- Leads a ball lock pin into a drone's cargo hanger and keeps the pin's handle where fingers can reach it.
- Datum: the outer face of the hanger's rear wall, on the pin's axis.
- Rear wall: 4 mm thick, with an 8 mm hole right through.
- Pin: 6 mm in diameter, 80 mm from its shoulder to its balls. The balls must open just beyond the hanger's front face, 49.5 mm ahead of the datum.
- The hanger's flange juts out 12.75 mm behind the datum, with its underside 7 mm above the axis. The cargo deck lies 6.8 mm below the axis.
- The pin's T handle begins 2 mm behind its shoulder.
- Load: half of what hangs on the pin, about 25 N in flight and several times that at touchdown, passes through this part into the rear wall. Knocks on the handle come on top.
- Showers; 150 a year.

The pin gives the length. From shoulder to balls it has 80 mm, and the hanger uses 49.5, so 30.5 remain behind the wall. I make the guide 30 mm long and leave 0.5 mm for the balls to open. The handle then stands 19 mm clear of the flange, enough for fingers.

It is a plain turned tube in 6061. At 10 mm outside it clears the deck by 1.8 mm and the flange by 2, and still has nearly 2 mm of wall.

A spigot 8.03 mm in diameter is pressed into the 8 mm hole until the shoulder meets the wall. It is 3.8 mm long, so it can't foul the cargo fitting inside, and it bears the pin's 25 N in flight at about 1 MPa, which leaves plenty for touchdowns. Its wall is just under 1 mm, and knocks on the handle bend the guide hardest here: 100 N, 39 mm behind the hanger's wall, makes 3.9 N m, or about 115 MPa in the spigot's 34 mm³ section modulus even if the pin takes no share. 6061-T6 yields at about 275 MPa, so it holds. Spigot and 6.1 mm bore are cut in one chucking, so the pin runs in line with the hanger's holes. The mouth is countersunk to help the pin in.

CAD program (CadQuery, mm):

```python
"""Lock guide. Its shoulder lies on the hanger's rear wall at z = 0."""

import cadquery as cq

LEAD_IN = 0.3
LOCK_HOLE = 6.1
GUIDE_D = 10
GUIDE_L = 30
GUIDE_PRESS = 8.03
GUIDE_SPIGOT = 3.8

guide = (
    cq.Workplane("XY")
    .circle(GUIDE_D / 2)
    .extrude(GUIDE_L)
    .faces("<Z")
    .workplane()
    .circle(GUIDE_PRESS / 2)
    .extrude(GUIDE_SPIGOT)
    .faces("<Z")
    .edges()
    .chamfer(LEAD_IN)
    .faces(">Z")
    .workplane()
    .cskHole(LOCK_HOLE, LOCK_HOLE + 2 * LEAD_IN, 90)
)

result = guide
```
